For a rack drawer made 3,000 times a year, design the sliding deck on which a keyboard tray turns. Positions are from the rack panel's front (drawer shut), the centre line and the deck's surface: slide rails 412.8 mm apart, 30 mm high and centred 21 mm down, take M4 screws 35, 225 and 415 mm back; an 8 mm pivot bush sits 105 mm right and 136.5 mm back, M8 ball plungers at 63 / 178.5 and 147 / 94.5, 7.1 mm clinched stop posts at 195 / 396.5 and −155 / 66.5, an M4 earth stud at −150 / 436, and lead ties 195 mm right at 235, 360 and 430 mm back and on the rear face 150 mm right, 20 mm down. It bears 100 N through the tray, 195 N on a post and 250 N sideways at its front; fingers must pull it out, with at most 10 mm ahead of the panel and 44 mm below the deck.

A flat deck with four flanges folded down suits this: the side flanges take the slides, and all four stiffen the sheet. It is DC01 steel, 1.5 mm thick, turret punched, bent and powder coated.

The flanges are 39 mm deep. They cover the rails, which end 36 mm down, and leave 5 mm free below. The deck is 450 mm long and starts 4 mm ahead of the panel. A handle wouldn't fit in 10 mm, so the front flange has a finger cut-out 122 mm wide and 20 mm high, with rounded corners.

Threads need more than 1.5 mm of sheet. Collars drawn inwards give the M4 screws 3 mm, and collars under the deck give the plungers 3.5 mm, so the outer faces stay flat for rails and tray.

The pivot hole is 8.2 mm, which leaves the 8 mm bush room after coating. Pairs of 5 × 2 mm slots take the cable ties.

CAD program (CadQuery, mm):

```python
"""Drawer. The origin lies on the deck's surface and centre line, in the plane of the rack panel's front."""

import cadquery as cq

T = 1.5
BEND_R = 1.5  # inside
RELIEF = 3.9  # notch where two bends meet, from the outer faces
CORNER_GAP = 0.5  # between the flanges of a box corner
CORNER_R = 2  # corners that hands meet
M4 = 4
COLLAR_H = 1.5  # drawn collars for the slides' screws: 3 of M4 thread, tightened to 1 N m
TIE_L, TIE_W, TIE_PITCH = 5, 2, 5  # pair of slots for a cable tie round the keyboard's lead
BODY_W = 442
SLIDE_GAP = 13.1  # the slide's 12.7, two coats and its side float
SLIDE_Z = 23
INNER_Y = (35, 225, 415)  # screws into the drawer
DRAWER_W = BODY_W - 2 * T - 2 * SLIDE_GAP
DRAWER_D, DRAWER_H = 450, 39
DRAWER_FRONT, DECK_Z = -4, 44
GRIP_W, GRIP_H, GRIP_R = 122, 20, 17  # finger cut-out
DECK_EARTH = (-150, 436)  # earth stud on bare metal, beyond the tray's sweep
TRAY_W = 150
TRAY_L = 465
TRAY_X, TRAY_FRONT = 115, 9
PIVOT_X = 105
TRAY_MIDDLE = (TRAY_X - PIVOT_X, PIVOT_X)  # from the pivot: centres the turned tray on the drawer
PIVOT = (PIVOT_X, TRAY_FRONT + TRAY_L / 2 - TRAY_MIDDLE[1])
BUSH_D = 8
PIVOT_HOLE = BUSH_D + 0.2  # with room for the coat
POST_D = 7.1
STOP_ARM = 260  # from the pivot along the tray: 150 N on the tray's end puts 195 N on a stop
BUFFER_D = 10
DETENT = 42  # from the pivot, both ways
PLUNGER_D = 8
PLUNGER_COLLAR_H = 2
LANE_X = TRAY_X + (TRAY_W + BUFFER_D) / 2
DECK_TIES = [(LANE_X, y) for y in (235, 360, 430)]
REAR_TIE = (150, -20)  # on the drawer's rear flange: the moving end of the service loop
PLUNGERS = [(PIVOT[0] + s * DETENT, PIVOT[1] - s * DETENT) for s in (-1, 1)]
STOPS = [(LANE_X, PIVOT[1] + STOP_ARM),  # the back wall meets it, stowed
         (PIVOT_X - STOP_ARM, PIVOT[1] + TRAY_MIDDLE[0] - (TRAY_W + BUFFER_D) / 2)]  # the lip meets it, turned


def pan(width, length, height):
    """A floor with four flanges bent up; the end flanges cover the side flanges."""
    reliefs = (
        cq.Workplane("XY")
        .rarray(width - RELIEF, length - RELIEF, 2, 2)
        .rect(RELIEF, RELIEF)
        .extrude(RELIEF)
    )
    gaps = (
        cq.Workplane("XY")
        .rarray(width - T, length - 2 * T - CORNER_GAP, 2, 2)
        .rect(T, CORNER_GAP)
        .extrude(height)
    )
    return (
        cq.Workplane("XY")
        .box(width, length, height, centered=(True, True, False))
        .edges("<Z")
        .fillet(BEND_R + T)
        .faces(">Z")
        .shell(-T)
        .cut(reliefs)
        .cut(gaps)
    )


def tie_slots(plane):
    """The lead runs between them, along the plane's x."""
    return (
        cq.Workplane(plane)
        .rarray(1, TIE_PITCH, 1, 2)
        .slot2D(TIE_L, TIE_W)
        .extrude(-T)
    )


drawer = (
    pan(DRAWER_W, DRAWER_D, DRAWER_H)
    .rotate((0, 0, 0), (0, 1, 0), 180)
    .translate((0, DRAWER_FRONT + DRAWER_D / 2, 0))
)

grip = (
    cq.Workplane("XZ", origin=(0, DRAWER_FRONT, -DRAWER_H))
    .rect(GRIP_W, 2 * GRIP_H)
    .extrude(-T)
    .edges("|Y")
    .fillet(GRIP_R)
)
drawer = drawer.cut(grip)

# The short edges across the sheet's thickness.
drawer = (
    drawer.faces("<Z")
    .edges()
    .filter(lambda edge: abs(edge.Length() - T) < 0.001)
    .fillet(CORNER_R)
)

for s in (-1, 1):
    screws = (
        cq.Workplane("YZ")
        .workplane(offset=s * (DRAWER_W / 2 - T - COLLAR_H / 2))
        .pushPoints([(y, SLIDE_Z - DECK_Z) for y in INNER_Y])
    )
    drawer = drawer.union(screws.circle((M4 + T) / 2).extrude(COLLAR_H / 2, both=True))
    drawer = drawer.cut(screws.circle(M4 / 2).extrude(2 * T, both=True))

plunger_collars = (
    cq.Workplane("XY", origin=(0, 0, -T - PLUNGER_COLLAR_H))
    .pushPoints(PLUNGERS)
    .circle((PLUNGER_D + T) / 2)
    .extrude(PLUNGER_COLLAR_H)
)
drawer = drawer.union(plunger_collars)

for x, y in DECK_TIES:
    drawer = drawer.cut(tie_slots(cq.Plane(origin=(x, y, 0), xDir=(0, 1, 0), normal=(0, 0, 1))))
drawer = drawer.cut(
    tie_slots(
        cq.Plane(
            origin=(REAR_TIE[0], DRAWER_FRONT + DRAWER_D - T, REAR_TIE[1]),
            xDir=(1, 0, 0),
            normal=(0, -1, 0),
        )
    )
)

for points, diameter in (
    (PLUNGERS, PLUNGER_D),
    ([DECK_EARTH], M4),
    ([PIVOT], PIVOT_HOLE),
    (STOPS, POST_D),
):
    drawer = (
        drawer.faces(">Z")
        .workplane(origin=(0, 0, 0))
        .pushPoints(points)
        .hole(diameter)
    )

result = drawer
```
